In a power-off motor brake this plate is pushed on to a friction disc by six springs of 63 N, and pulled back 0.15 mm by a magnet whose pole face is 75 mm across, with a coil pocket from 38 to 57 mm in diameter. Measured from the brake's axis, three fixed posts of 6.5 mm stand at 33 mm radius at 60, 180 and 300°, and must stop the plate from turning with 3.4 N m while it slides along them; the springs press at the same radius, 18° to either side of each post. Three screw heads, 7 mm wide and 4 mm high, rise from the pole face at 0, 120 and 240° on that radius, a 24 mm splined hub turns in the middle, and 3.95 mm of length is free for plate and travel. It must carry 0.7 mWb of flux; 20,000 are needed yearly.

The plate is part of the magnet's circuit, so it is mild steel. All the flux crosses it at the pocket's inner edge, where 3.8 mm of thickness gives π × 38 × 3.8 = 454 mm². At 0.7 mWb that is about 1.5 T, which mild steel carries.

It is blanked as a 75 mm ring. The 25.5 mm bore clears the turning hub by 0.75 mm. Three open notches of 8.5 mm clear the screw heads.

Three more notches, milled to 6.6 mm, take the torque: 3.4 N m / 33 mm = 103 N, shared by the posts. They reach 0.35 mm further in than the posts do, so only their flanks touch and the plate can't bind. Their 0.1 mm of play lets it rock by 0.17°.

With 0.15 mm of travel both faces have to be flat, so they are ground. Nickel then keeps rust from the face and the notches.

CAD program (CadQuery, mm):

```python
"""Brake armature."""

import cadquery as cq

BRAKE_D = 75
BRAKE_CIRCLE_R = 33
PLATE_T = 3.8
ARMATURE_BORE = 25.5
SPACER_D = 6.5
MOUNT_ANGLES, SPACER_ANGLES = (0, 120, 240), (60, 180, 300)
HEAD_NOTCH, SPACER_NOTCH = 8.5, SPACER_D + 0.1
NOTCH_R = BRAKE_CIRCLE_R - 0.3  # only the notches' flanks touch the spacers, so the armature can't bind

armature = (
    cq.Workplane("XY")
    .circle(BRAKE_D / 2)
    .circle(ARMATURE_BORE / 2)
    .extrude(PLATE_T)
)

for width, angles in ((HEAD_NOTCH, MOUNT_ANGLES), (SPACER_NOTCH, SPACER_ANGLES)):
    # slots with a round end on NOTCH_R, which run out through the rim
    notches = (
        cq.Workplane("XY")
        .polarArray(NOTCH_R + 6, angles[0], 360, len(angles))
        .slot2D(12 + width, width)
        .extrude(PLATE_T)
    )
    armature = armature.cut(notches)

result = armature
```
